- Connects a 1.5 kg detector to the clamp that aims it.
- Datum: the flat seat on the detector's boss, 18 mm across, with a blind M8 thread 14 mm deep.
- Clamp: a split socket of 16 mm bore with a gap of 1 mm between its halves, centred 16 mm above the seat. It grips on two rings of 7 mm diameter with 8 kN. Its lower face is 5 mm below the socket's centre, where the mouth is 12.5 mm wide.
- Movement: free turning when slack, and leaning by 20° in any direction before anything touches.
- Moment to carry: 6 N m at the clamp.
- Turning the detector must not unscrew the joint, and the joint must be tightened before the detector is hung up.
- Seen close up by visitors. 100 a year.

The neck decides this part. It must be thin enough to lean 20° in a 12.5 mm mouth and still carry 6 N m. At 7.5 mm the stress is 6000 / (π x 7.5³ / 32) = 145 MPa, easy for 42CrMo4, and 1.25 mm fillets soften both ends. The same steel resists the narrow rings that press on the ball.

The ball is 15.94 mm, so the socket closes on it before its halves meet.

Below it a 13 mm collar sits on the boss and takes the bending there, which spares the thread. Two flats 11 mm apart let a spanner tighten it hard into thread locker. The M8 end is 12 mm long and stays clear of the bottom of the hole. A relief under the collar lets it seat fully.

It is turned in one chucking, so ball, collar and thread share an axis, then nickel plated.

The model, in CadQuery:

```python
"""Ball stud."""

import math
import cadquery as cq

SIDES = (-1, 1)
BALL_D, BALL_RISE, BALL_FLAT = 15.94, 16, 7.3
NECK_D, NECK_R = 7.5, 1.25
COLLAR_D, COLLAR_T, COLLAR_AF = 13, 3.5, 11
STUD_L, RELIEF_D, RELIEF_W = 12, 6.3, 2.5

r = BALL_D / 2
# centre of the fillet between neck and ball, and where it meets the ball
fillet_x = NECK_D / 2 + NECK_R
fillet_drop = math.sqrt((r + NECK_R) ** 2 - fillet_x**2)
k = r / (r + NECK_R)

stud = (
    cq.Workplane("XZ")
    .moveTo(0, BALL_RISE + BALL_FLAT)
    .lineTo(0, -STUD_L)
    .lineTo(3, -STUD_L)
    .lineTo(4, 1 - STUD_L)
    .lineTo(4, -RELIEF_W)
    .lineTo(RELIEF_D / 2, -RELIEF_W)
    .lineTo(RELIEF_D / 2, 0)
    .lineTo(COLLAR_D / 2, 0)
    .lineTo(COLLAR_D / 2, COLLAR_T)
    .lineTo(fillet_x, COLLAR_T)
    .tangentArcPoint((NECK_D / 2, COLLAR_T + NECK_R), relative=False)
    .lineTo(NECK_D / 2, BALL_RISE - fillet_drop)
    .tangentArcPoint((k * fillet_x, BALL_RISE - k * fillet_drop), relative=False)
    .threePointArc((r, BALL_RISE), (math.sqrt(r**2 - BALL_FLAT**2), BALL_RISE + BALL_FLAT))
    .close()
    .revolve(360, (0, 0, 0), (0, 1, 0))
)

# spanner flats
flats = (
    cq.Workplane("XY")
    .pushPoints([(s * (COLLAR_AF + COLLAR_D) / 2, 0) for s in SIDES])
    .box(COLLAR_D, COLLAR_D, COLLAR_T, centered=(True, True, False))
)

result = stud.cut(flats)
```
